Each end of the gas spring that holds up a welding robot's arm hangs on one of these, and the spring pushes with up to 38 kN while its eye turns to and fro. The pin passes through a fork with 40 mm bores in both cheeks and, centred 52 mm behind its outer face, a gap of 42 that the eye's bearing, also of 40 bore, nearly fills. The far cheek's bore reaches at least 106 mm from the outer face, and in the arm it ends there, blind. The fork's outer face has three M6 threads on a 58 mm circle and is at least 80 mm across; the pin must neither creep out nor turn, and can be drawn for service from that side only. With two in every arm, 800 are made a year.

The pin is in double shear: 19,000 N over 1,250 mm² is 15 MPa. Bending is worse. With each cheek's force at its middle, 36.5 from the centre, and the eye's load spread over its width, the moment is 19,000 × 26 = 495 N m, or 79 MPa in 40 mm. Heat-treated 42CrMo4 bears that with a wide margin. At about 30 HRC it is too soft for the moving eye, though: the bearing's hard inner ring sits loose on the pin and can turn on it, under 38,000 / (40 × 42) = 23 MPa. So the shank must be induction-hardened to about 55 HRC and ground to size after turning, and the pin goes in greased.

The shank is 0.05 under 40, so it slides in by hand, and 104 long, which leaves 2 free before the end of the arm's blind bore. A flange of 74 × 8, turned from the same bar, stays inside the fork's 80 mm face. Three M6 screws through it stop the pin from creeping and turning, so it needs no circlip or cross pin on the far side, which can't be reached. Edges are broken by 0.5 to ease entry.

An M12 thread, 24 deep, in the centre of the flange's outer face takes a slide hammer. Without it there would be nothing to draw the pin by: its flange lies flat on the fork, and no drift can reach its far end in the arm's blind bore. The thread's drilled hole ends 24 behind the fork's outer face, nearly 7 short of the gap, so the pin is solid where it is sheared and bent most. The pin may be drawn only once the arm is propped and the spring is emptied of gas.

The part in build123d (millimetres):

```python
"""Spring pin. Its free end lies at z = 0; the fork's outer face is at z = 104, under the flange."""

import math
from collections import namedtuple
from build123d import *

LEAD_IN = 1
EDGE = 0.5
FREE = 0.05
BACKLASH = 0.16
PITCH = {3: 0.5, 4: 0.7, 5: 0.8, 6: 1, 8: 1.25, 10: 1.5, 12: 1.75, 16: 2, 20: 2.5, 24: 3}
TAP_DRILL = {3: 2.5, 4: 3.3, 5: 4.2, 6: 5, 8: 6.8, 10: 8.5, 12: 10.2, 16: 14, 24: 21}
CLEAR = {3: 3.4, 4: 4.5, 5: 5.5, 6: 6.6, 8: 9, 10: 11, 12: 13.5, 16: 17.5}
WAYS = {"+X": (1, 0, 0), "-X": (-1, 0, 0), "+Y": (0, 1, 0), "-Y": (0, -1, 0), "+Z": (0, 0, 1), "-Z": (0, 0, -1)}


def side(way, at=(0, 0, 0)):
    """The plane through a point that looks along +X, -X, +Y and so on."""
    return Plane(origin=at, x_dir=(0, 1, 0) if "X" in way else (1, 0, 0), z_dir=WAYS[way])


def spots(way, centre, places):
    return [tuple(side(way, centre).from_local_coords((u, v, 0))) for u, v in places]


def polar(radius, angle):
    return radius * math.cos(math.radians(angle)), radius * math.sin(math.radians(angle))


def ring(way, centre, pcd, count, start=None):
    """Points on a bolt circle; they straddle the axes unless start is given."""
    return spots(way, centre, [polar(pcd / 2, (180 / count if start is None else start) + 360 * k / count) for k in range(count)])


Bore = namedtuple("Bore", "way floor d high cored fit", defaults=(0, False))
Spigot = namedtuple("Spigot", "way floor d spigot high")
Flat = namedtuple("Flat", "way floor wide long high turn", defaults=(0,))
Groove = namedtuple("Groove", "way floor d high bore")  # for a circlip
Back = namedtuple("Back", "way face inner outer high")  # the back of a flange, where screw heads bear
Drill = namedtuple("Drill", "way at d deep reamed", defaults=(False,))
Cheeks = namedtuple("Cheeks", "way centre d wide")  # the two inner faces of a fork, cut through its pin's bore
Sink = namedtuple("Sink", "way at d high")  # counterbores and spot faces, given by their floors
Tap = namedtuple("Tap", "way at d deep pitch", defaults=(None,))
Bolts = namedtuple("Bolts", "pcd count d")
Key = namedtuple("Key", "wide high deep hub")  # DIN 6885 A, with its depth in the shaft and in the hub
KEY, WIDE_KEY, KEY_LONG = Key(5, 5, 3, 2.3), Key(8, 7, 4, 3.3), 14
PIN_D = 40
PIN_LONG = 104
PIN_BOLTS = Bolts(58, 3, 6)
Mitre = namedtuple("Mitre", "module teeth face bore hub front back")  # front and back: from the apex
LARGE_MITRE = Mitre(2.5, 32, 14, 30, 44, 34, 63)
Turned = namedtuple("Turned", "outer inner", defaults=((),))
SPRING_PIN = Turned([(PIN_D - FREE, PIN_LONG), (74, PIN_LONG + 8)])


def rectangle(u0, u1, v0, v1, radius=0):
    return [(u0, v0, radius), (u1, v0, radius), (u1, v1, radius), (u0, v1, radius)]


def centred(wide, long, radius=0, u=0, v=0):
    return rectangle(u - wide / 2, u + wide / 2, v - long / 2, v + long / 2, radius)


def bent_corners(points):
    """For each corner (u, v[, radius]) of a closed outline: where its arc begins, its middle and where it ends."""
    flat, out = [Vector(p[0], p[1]) for p in points], []
    for k, (p, here) in enumerate(zip(points, flat)):
        back, on = (flat[k - 1] - here).normalized(), (flat[(k + 1) % len(flat)] - here).normalized()
        half = math.radians(back.get_angle(on)) / 2
        if len(p) > 2 and p[2]:
            reach = p[2] / math.tan(half)
            out.append((here + back * reach, here + (back + on).normalized() * (p[2] / math.sin(half) - p[2]), here + on * reach))
        else:
            out.append((here, None, here))
    return out


def outline(points):
    if sum(a[0] * b[1] - a[1] * b[0] for a, b in zip(points, points[1:] + points[:1])) < 0:
        points = points[::-1]
    arcs, edges = bent_corners(points), []
    for (a, middle, b), (following, _, _) in zip(arcs, arcs[1:] + arcs[:1]):
        if middle is not None:
            edges.append(Edge.make_three_point_arc(a, middle, b))
        if (following - b).length > 1e-6:
            edges.append(Edge.make_line(b, following))
    return Face(Wire(edges))


def spin(at, profile, mode=Mode.ADD):
    """Revolves (radius, height[, fillet]) about the plane's normal."""
    revolve(Plane(at.origin, at.x_dir, -at.y_dir) * outline(profile), Axis(at.origin, at.z_dir), mode=mode)


def pad(at, points, high, taper=0, mode=Mode.ADD):
    """Extrudes (u, v[, fillet]) from the plane, backwards if high is negative."""
    if high < 0:
        at, points = Plane(at.origin, at.x_dir, -at.z_dir), [(u, -v, *r) for u, v, *r in points]
    extrude(at * outline(points), abs(high), dir=at.z_dir, taper=taper, mode=mode)


def rod(at, d, start, end):
    return Solid.make_cylinder(d / 2, end - start, at.offset(start))


def turned_solid(at, profile):
    return Solid.revolve(Plane(at.origin, at.x_dir, -at.y_dir) * outline(profile), 360, Axis(at.origin, at.z_dir))


def drill_point(d):
    return d / 2 / math.tan(math.radians(59))


def tap_sizes(tap):
    """Pitch, core diameter and drilled depth of a tapped hole."""
    pitch = tap.pitch or PITCH[tap.d]
    return pitch, tap.d - pitch if tap.pitch else TAP_DRILL[tap.d], tap.deep + 3 * pitch


def facing(way, at):
    """Like side, for a named way or any direction."""
    return side(way, at) if way in WAYS else Plane(at, z_dir=way)


def cutters(cut):
    """The room that a machined feature takes out."""
    if isinstance(cut, Bore):
        r, lead = cut.d / 2, LEAD_IN * cut.fit
        return [turned_solid(side(cut.way, cut.floor), [(0, 0), (r, 0), *[(r, cut.high - lead)] * cut.fit, (r + lead, cut.high), (0, cut.high)])]
    if isinstance(cut, Spigot):
        return [turned_solid(side(cut.way, cut.floor), rectangle(cut.spigot / 2, cut.d / 2, 0, cut.high))]
    if isinstance(cut, Back):
        return [turned_solid(side(cut.way, cut.face), rectangle(cut.inner / 2, cut.outer / 2, -cut.high, 0))]
    if isinstance(cut, Flat):
        at = side(cut.way, cut.floor)
        return [Solid.extrude(at * (Rot(0, 0, cut.turn) * outline(centred(cut.wide, cut.long, 10))), at.z_dir * cut.high)]
    if isinstance(cut, Groove):
        return [rod(side(cut.way, cut.floor), cut.d, 0, cut.high)]
    if isinstance(cut, Cheeks):
        return [rod(side(cut.way, cut.centre), cut.d, -cut.wide / 2, cut.wide / 2)]
    if isinstance(cut, Sink):
        return [rod(side(cut.way, p), cut.d, 0, cut.high) for p in cut.at]
    if isinstance(cut, Drill):
        profile = [(0, 1), (cut.d / 2, 1), (cut.d / 2, -cut.deep), (0, -cut.deep - drill_point(cut.d))]
    else:
        _, core, deep = tap_sizes(cut)
        profile = [(0, 1), (cut.d / 2, 1), (cut.d / 2, -cut.deep), (core / 2, -cut.deep), (core / 2, -deep), (0, -deep - drill_point(core))]
    return [turned_solid(facing(cut.way, p), profile) for p in cut.at]


def machine(cuts):
    for kinds in ((Bore, Spigot, Back, Flat), (Groove, Cheeks, Sink, Drill, Tap)):
        if tools := [tool for cut in cuts if isinstance(cut, kinds) for tool in cutters(cut)]:
            add(tools, mode=Mode.SUBTRACT)


def circle_of(way, centre, bolts, start=None):
    return ring(way, centre, bolts.pcd, bolts.count, start)


def chamfered(steps, way):
    """(radius, z) along a stepped diameter, with its proud corners broken. way: 1 outside, -1 inside."""
    points, z0 = [], 0
    for k, (d, z1) in enumerate(steps):
        r = d / 2
        proud = [d and (j not in range(len(steps)) or way * (d - steps[j][0]) > 2 * EDGE) for j in (k - 1, k + 1)]
        points += [(r - way * EDGE, z0), (r, z0 + EDGE)] if proud[0] else [(r, z0)]
        points += [(r, z1 - EDGE), (r - way * EDGE, z1)] if proud[1] else [(r, z1)]
        z0 = z1
    return points


def turn(steps):
    inside = chamfered(steps.inner, -1) or [(0, 0), (0, steps.outer[-1][1])]
    spin(Plane.XY, chamfered(steps.outer, 1) + inside[::-1])


def gap_flank(module, count, backlash):
    """(radius, half angle of the gap) at four places up a 20 degree involute flank, from the root to past the tip."""
    pitch, angle = module * count / 2, math.radians(20)
    base, root = pitch * math.cos(angle), pitch - 1.25 * module
    involute = lambda a: math.tan(a) - a
    half = lambda r: (math.pi * module / 2 + backlash) / (2 * pitch) - involute(angle) + involute(math.acos(min(base / r, 1)))
    start = max(base, root + 0.1 * module)
    return [(r, half(r)) for r in (root, start, (start + pitch + module) / 2, pitch + 1.05 * module)]


def hob(teeth):
    """Cuts spur teeth about z; one tooth stands on +x."""
    left, right = ([Vector(r * math.cos(a), k * r * math.sin(a)) for r, a in gap_flank(teeth.module, teeth.count, BACKLASH)] for k in (1, -1))
    over = Vector(left[3].X + teeth.module, 0)
    lines = [(right[0], left[0]), (left[0], left[1]), (left[3], over), (over, right[3]), (right[1], right[0])]
    gap = Face(Wire([*(Edge.make_line(*pair) for pair in lines), Edge.make_three_point_arc(*left[1:]), Edge.make_three_point_arc(*right[1:])]))
    slot = Solid.extrude(Pos(0, 0, teeth.start - 0.2) * gap, (0, 0, teeth.end - teeth.start + 0.4))
    add([Rot(0, 0, 360 * (k + 0.5) / teeth.count) * slot for k in range(teeth.count)], mode=Mode.SUBTRACT)


def key_for(d):
    """A shaft or bore of 30 takes the wide key."""
    return WIDE_KEY if round(d) == LARGE_MITRE.bore else KEY


def hub_keyway(bore, start, end, *size):
    wide, high = size or (key_for(bore).wide, key_for(bore).hub)
    pad(Plane.XY.offset(start), rectangle(0, bore / 2 + high, -wide / 2, wide / 2), end - start, mode=Mode.SUBTRACT)


def key_seat(d, z):
    """The plane of a keyway's floor on the +x side of a shaft along z."""
    return Plane((round(d) / 2 - key_for(d).deep, 0, z), (0, 0, 1), (1, 0, 0))


def key_outline(key):
    return centred(KEY_LONG, key.wide, key.wide / 2)


def shaft_keyways(d, places):
    for z in places:
        pad(key_seat(d, z), key_outline(key_for(d)), key_for(d).high, mode=Mode.SUBTRACT)


PIN_SCREWS = circle_of("+Z", (0, 0, SPRING_PIN.outer[-1][1]), PIN_BOLTS, 90)
PIN_CUTS = [Drill("+Z", PIN_SCREWS, CLEAR[6], 9), Tap("+Z", [(0, 0, SPRING_PIN.outer[-1][1])], 12, 24)]  # the thread takes a slide hammer
steps = SPRING_PIN
teeth = None
hub = None
keys = ()
cuts = PIN_CUTS

with BuildPart() as piece:
    turn(steps)
    if teeth:
        hob(teeth)
    if hub:
        hub_keyway(hub[0], 0, steps.outer[-1][1], *hub[1:])
    shaft_keyways(steps.outer[0][0], keys)
    machine(cuts)

result = piece.part
```
